A case diverter has a horizontal beam, 38 mm wide, and below it an upright paddle of 4.8 mm plate, 880 mm long and 100 mm high. The paddle's top edge is 248 mm under the beam. Two hangers, 840 mm apart, connect them.

The paddle pushes cases square to its face with up to 820 N in a jam. A case may sit near one end, so one hanger must survive the full force. It acts at half the paddle's height. The paddle should not give more than about 2 mm at that point, or cases arrive crooked. Sweeps repeat all day in a dry hall. Please plan for 24 hangers a year.

The worst case is one hanger with all 820 N, acting 298 mm below the beam. That is a moment of 244 N m at the upper joint.

A solid 25.4 mm square bar has a section modulus of 2,730 mm³, so the stress there is 90 MPa. The hanger bends about 1 mm, within the 2 mm allowed. Flat bar would be lighter but would twist under an off-centre case; the square bar is equally stiff both ways.

It is 6 mm narrower than the beam on each side, so it stays clear of the beam's rounded corners and can be welded all round. At the lower end it gives a seam of up to 25 mm on the front of the paddle's edge. With the bar alone, the paddle's 4.8 mm plate gives way there in a jam before the hanger does. The 820 N acts 50 mm below the seam, a moment of 41 N m on a strip of plate 25 mm wide: about 430 MPa, where S235 yields at 235 MPa. The paddle then folds back at the seam and does not keep within the 2 mm. So the hanger has a 25 x 6 mm flat, 90 mm long, under its lower end. It runs down the back of the paddle, the side away from the cases, and is welded to it along both edges. Plate and flat together are 10.8 mm thick, which brings the stress down to about 85 MPa and adds less than 0.1 mm to the hanger's 1 mm.

The bar is S235, sawn to 248 mm, and the flat is S235 too. The flat is welded to the bar's end on its back and edges only, so that the paddle lies close against its front. Nothing needs machining. The pieces are too short for a tube's saving in weight to matter.

The part in CadQuery (millimetres):

```python
"""Paddle hanger."""

import cadquery as cq

SQ38 = (38.1, 38.1, 3.18)
RT76X51 = (76.2, 50.8, 4.76)
TRACK = (63.5, 31.75, 6.35)
TIE_D = 25.4
T5 = 4.76  # the paddle's plate
PADDLE_FLAT = (25, 6, 90)  # stiffens the paddle under the hanger
WHEEL_D = 50
TRACK_PLAY = (TRACK[0] - 2 * TRACK[2] - WHEEL_D) / 2
PORTAL_TOP = 4870
PORTAL_UNDER = PORTAL_TOP - RT76X51[1]
PADDLE_TOP = 4520
DIVERTER_Z = PORTAL_UNDER - TRACK[0] / 2 - TRACK_PLAY
PADDLE_HANGER_L = DIVERTER_Z - SQ38[0] / 2 - PADDLE_TOP

# on the back of the paddle; the cases are on the -y side
flat = (
    cq.Workplane("XY", origin=(0, (T5 + PADDLE_FLAT[1]) / 2, -PADDLE_HANGER_L / 2))
    .rect(PADDLE_FLAT[0], PADDLE_FLAT[1])
    .extrude(-PADDLE_FLAT[2])
)

result = cq.Workplane("XY").box(TIE_D, TIE_D, PADDLE_HANGER_L).union(flat)
```
